We need a holder for the cable harness where it leaves a robot's turning column. Take the column's axis at its foot as the datum, with z up.

The harness, 23 mm thick, rises at y ≈ 37 mm, crosses over near x = −5, z = 572, and comes down at y ≈ 77. Two rubber-lined clamps hold it. Their M6 screws sit at z = 513, at x = −9 for the rising side and x = 55 for the falling side.

The column offers a milled seat at z = 298, from x = −14 to 46 and from y = 50 to the column's rounded edge, 87 mm from the axis, with two M5 threads at (4, 76) and (28, 76). A motor fills the space from x = 46 to 146 and up to y = 50, from z = 340 to 505; above that comes only its round cap, up to y = 43. On the other side the robot's arm swings past: its stop lug sweeps the space beyond y = 64, within 138 mm of the point x = −150, z = 400, and the arm itself stays beyond y = 100.

Expect a fitter to pull with 100 N at the clamps. Spatter and dust reach it. Yearly number: 800.

One folded sheet does the job: an upright plate with a clamp on each face, and a foot bent away from the motor. It is laser-cut from 6 mm S355 and painted.

The upright begins at y = 54, 4 mm from the motor, and ends at y = 60, 4 mm from the arm's lug. It is 48 mm wide at the foot, to fit the seat, and widens above to reach both clamp screws. A step at the upper corner, left of x = 30 and above z = 540, lets the harness cross from one face to the other. The harness's half thickness is 11.5 mm, but it crosses at about 30° to the sheet and climbs as it goes, so between the sheet's two faces it reaches up to 19 mm below its middle and 24 mm to the right. A smaller step, at x = 12 and z = 560, would leave only 12 mm below the middle and 17 mm beside it: the harness would press on a laser-cut edge, and rubber edge trim would take still more of its room. The larger step leaves 32 and 35 mm, so the harness clears it by 13 mm below and 11 mm at the side, and needs no trim. The step is deburred before painting, as the harness is laid in over it.

The pull acts 215 mm above the seat. In the bend this gives 100 × 215 / (48 × 6² / 6) = 75 MPa, far below the steel's yield.

The bend has a 10 mm inner radius, so the foot is flat from 16 mm behind the outer face. The M5 screws sit at 22 mm, where their heads just clear the curve. The foot runs on to y = 90 and overhangs the column's rounded edge, by up to 10 mm at one corner, but both heads stay over the seat. Their holes are drilled after bending, so the bend's tolerance doesn't move them.

CAD program (CadQuery, mm):

```python
"""Harness bracket, drawn with its upright lying flat: x is the brief's x, y is its height z, and z runs toward the motor from the brief's y = 60."""

import math
import cadquery as cq

CLEAR = {3: 3.4, 4: 4.5, 5: 5.5, 6: 6.6, 8: 9, 10: 11, 12: 13.5, 16: 17.5}
DOME_TOP = 300
MAST_Y, MAST_T, MAST_UP = 54, 6, 513  # the harness bracket and the height of its clamps

MAST_SCREWS = [(4, 76), (28, 76)]
MAST_FOOT, MAST_R = DOME_TOP - 2, 10
MAST_CLAMPS = [(-9, MAST_UP), (55, MAST_UP)]

outer = MAST_R + MAST_T
bend_y, bend_z = MAST_FOOT + outer, -MAST_R  # the axis of the bend
foot_end = MAST_T - 36
mid = math.sqrt(0.5)

upright = (
    cq.Workplane("XY")
    .polyline([(-8, bend_y), (40, bend_y), (40, 350), (75, 400), (75, 608), (30, 608), (30, 540), (-40, 540), (-40, 400), (-8, 365)])  # the harness crosses the step aslant
    .close()
    .extrude(MAST_T)
    .edges("|Z and (not <Y)")
    .fillet(5)
)
clamp_holes = cq.Workplane("XY").pushPoints(MAST_CLAMPS).circle(CLEAR[6] / 2).extrude(MAST_T)

# the bend and the foot below it
foot = (
    cq.Workplane("YZ", origin=(-8, 0, 0))
    .moveTo(bend_y, MAST_T)
    .threePointArc((bend_y - outer * mid, bend_z + outer * mid), (MAST_FOOT, bend_z))
    .lineTo(MAST_FOOT, foot_end)
    .lineTo(MAST_FOOT + MAST_T, foot_end)
    .lineTo(MAST_FOOT + MAST_T, bend_z)
    .threePointArc((bend_y - MAST_R * mid, bend_z + MAST_R * mid), (bend_y, 0))
    .close()
    .extrude(48)
    .edges("|Y and <Z")
    .fillet(5)
)
foot_screws = (
    cq.Workplane("XZ", origin=(0, MAST_FOOT, 0))
    .pushPoints([(x, MAST_Y + MAST_T - y) for x, y in MAST_SCREWS])
    .circle(CLEAR[5] / 2)
    .extrude(-(MAST_T + 1))
)

result = upright.cut(clamp_holes).union(foot.cut(foot_screws))
```
